- One of two uprights that hang from a boom's carriage and carry its spray bar.
- Datum: underside of the carriage, on the post's axis. An M8 screw comes down on the axis through a 9 mm hole, and a bracket steadies the post 88 mm below.
- A cross arm for stay wires sits 151 mm below the datum.
- A bar for the water manifold sits 815 mm below.
- The spray pipe's centre lies 1,162 mm below and 51 mm ahead of the axis.
- Manifold bar and pipe must set anywhere from 25 mm lower to 175 mm higher.
- At normal height the nozzle tips are 1,263 mm below; the post may not reach that level.
- Load: 130 N of weight, and up to 270 N along the travel at the pipe if it snags.
- Spray with fertiliser. 240 a year.

Height must set without steps, so a drilled tube loses: its holes would fix the steps. Slotted 40 x 40 mm profile in 6063-T6 lets nuts slide in its slots, and clamps close on its flat sides. The slots have an 8.2 mm mouth for standard M8 slot nuts.

With the pipe at its lowest, a 270 N snag acts 1,100 mm below the bracket. The section has about 6,100 mm³, so the stress is 49 MPa, well inside the alloy's strength.

The length is 1,208 mm. That reaches 21 mm past the pipe's lowest centre and stops 55 mm above the nozzle tips' normal level. With the bar at its highest, the post ends 120 mm below the tips.

The profile's core hole is 6.8 mm, the tapping size for M8. I tap it 20 mm deep at the top for the carriage's screw, so the end needs no welded plate. The rest is one saw cut, and anodising against the fertiliser.

The model, in build123d:

```python
"""Post."""

from build123d import *

SHEET = 3
TAP_DRILL = {4: 3.3, 6: 5, 8: 6.8, 10: 8.5}
TRAY_TOP = 1266
POST_W = 40
POST_LOW = 55
POST_R = 4
POST_TAP = 20
POST_TOP = TRAY_TOP - SHEET
SLOT_W, SLOT_LIP, SLOT_INSIDE, SLOT_DEPTH, SLOT_FLOOR, POST_VOID = 8.2, 4, 20, 12, 8, 5  # 40 series, slot 8
X, Y, Z = Vector(1, 0, 0), Vector(0, 1, 0), Vector(0, 0, 1)


def outline(corners):
    """A polygon; a third number rounds that corner."""
    with BuildSketch() as sketch:
        Polygon(*[c[:2] for c in corners], align=None)
        for a, b, radius in (c for c in corners if len(c) == 3):
            fillet(sketch.vertices().sort_by_distance((a, b, 0))[0], radius)
    return sketch.sketch


def circles(d, points):
    with BuildSketch() as sketch:
        with Locations(*points):
            Circle(d / 2)
    return sketch.sketch


def pull(sketch, axis, start, end, mode=Mode.ADD):
    """Extrudes a sketch along x, y or z; it is drawn in (y, z), (x, z) or (x, y)."""
    plane, way = {"x": (Plane.YZ, X), "y": (Plane.XZ, Y), "z": (Plane.XY, Z)}[axis]
    extrude(Pos(way * start) * (plane * sketch), amount=end - start, dir=way, mode=mode)


def holes(d, points, axis, start, end):
    pull(circles(d, points), axis, start, end, Mode.SUBTRACT)


def quarters(corners):
    turned = [corners]
    for _ in range(3):
        turned.append([(-c[1], c[0], *c[2:]) for c in turned[-1]])
    return turned


def post_outline():
    h, lip, knee = POST_W / 2, POST_W / 2 - SLOT_LIP, POST_W / 2 - SLOT_DEPTH + (SLOT_INSIDE - SLOT_FLOOR) / 2
    slot = [(h, SLOT_W / 2), (lip, SLOT_W / 2), (lip, SLOT_INSIDE / 2), (knee, SLOT_INSIDE / 2), (h - SLOT_DEPTH, SLOT_FLOOR / 2)]
    return [c for side in quarters([(a, -b) for a, b in slot] + slot[::-1] + [(h, h, POST_R)]) for c in side]


POST_VOIDS = [q[0] for q in quarters([(POST_W / 2 - POST_VOID, POST_W / 2 - POST_VOID)])]

with BuildPart() as post:
    pull(outline(post_outline()), "z", POST_LOW - POST_TOP, 0)
    holes(TAP_DRILL[8], [(0, 0)], "z", POST_LOW - POST_TOP, 0)
    holes(POST_VOID, POST_VOIDS, "z", POST_LOW - POST_TOP, 0)
    holes(8, [(0, 0)], "z", -POST_TAP, 0)

result = post.part
```
